Under each corner of a lifting deck, this part joins a hydraulic rod and a guide post to the deck's girders. The datum is the rod's axis.

- Above, a girder 160 mm wide runs along the cart, centred on the rod, and another runs inboard from it. The part is welded under both.
- The rod ends in a pad 70 mm across. Pad and rod end together need 22 mm of depth and must be free to shift 3 mm each way.
- A plate that catches the rod hangs on two M16 screws, 115 mm inboard and outboard.
- The post's axis is 220 mm inboard. Its head is 75.7 mm across and 22 high; a ring on four M12 screws, on a 104 mm circle at 45 degrees, holds it.
- Loads: 80 kN up from the rod, 26 kN down on its plate, 47 kN down on the post.
- When lowered, the deck's girders are 43 mm above the frame.
- The shop makes 80 a year.

Rod and post must keep their distance within the rod's 3 mm of float, which two separately welded seats might not. One block holds both: S355 flat bar, 440 x 150 x 40 mm, sawn and then milled.

Two equal pockets, 76 mm wide and 22 deep, are cut in the underside 220 mm apart. The rod's 70 mm pad can shift 3 mm all round in one, and the post's head fits closely in the other. A 1 mm chamfer leads both in. The 18 mm left above the pocket passes 80 kN straight into the girder, at about 22 MPa under the pad.

The threads are 26 mm deep. Even the M16 drill stops 8 mm short of the top. Each M16 carries 13 kN and each M12 about 12 kN. They are drilled after welding, from a jig that sits in the pockets, so heat can't move them out of place. At 40 mm the block stays inside the 43 mm gap.

The part in CadQuery (millimetres):

```python
"""Lift block, with its underside on z = 0. y runs outboard from the middle of the cart: the rod's axis is at y = 480, the post's at y = 260."""

import math
import cadquery as cq

PITCH = {3: 0.5, 4: 0.7, 5: 0.8, 6: 1, 8: 1.25, 10: 1.5, 12: 1.75, 16: 2, 20: 2.5}
LIFT_Y = 480
GUIDE_Y = 260
POST_HEAD = 76
POST_PCD = 104
RETAINER_SCREW = 115
BLOCK_W, BLOCK_Y, BLOCK_T, BLOCK_POCKET = 150, (185, 625), 40, 22


def ring_of(pcd, count, start=0):
    return [(pcd / 2 * math.cos(a), pcd / 2 * math.sin(a)) for a in (math.radians(start + 360 * k / count) for k in range(count))]


def tapped(d, depth, points):
    """The room of blind tapped holes that go up from z = 0 at the points; the drill goes three pitches deeper."""
    core, floor = d - PITCH[d], depth + 3 * PITCH[d]
    holes = cq.Workplane("XY").pushPoints(points)
    return holes.circle(d / 2).extrude(depth).union(holes.circle(core / 2).extrude(floor))


BLOCK_TAPS = {16: [(0, LIFT_Y - RETAINER_SCREW), (0, LIFT_Y + RETAINER_SCREW)], 12: [(x, GUIDE_Y + y) for x, y in ring_of(POST_PCD, 4, 45)]}
BLOCK_TAP_DEPTH = 26

# for the rod pad and the post's head
pockets = cq.Workplane("XY").pushPoints([(0, LIFT_Y), (0, GUIDE_Y)]).circle(POST_HEAD / 2).extrude(BLOCK_POCKET)

block = (
    cq.Workplane("XY")
    .center(0, sum(BLOCK_Y) / 2)
    .rect(BLOCK_W, BLOCK_Y[1] - BLOCK_Y[0])
    .extrude(BLOCK_T)
    .cut(pockets)
    .faces("<Z")
    .edges("%CIRCLE")
    .chamfer(1)
)
for d, points in BLOCK_TAPS.items():
    block = block.cut(tapped(d, BLOCK_TAP_DEPTH, points))

result = block
```
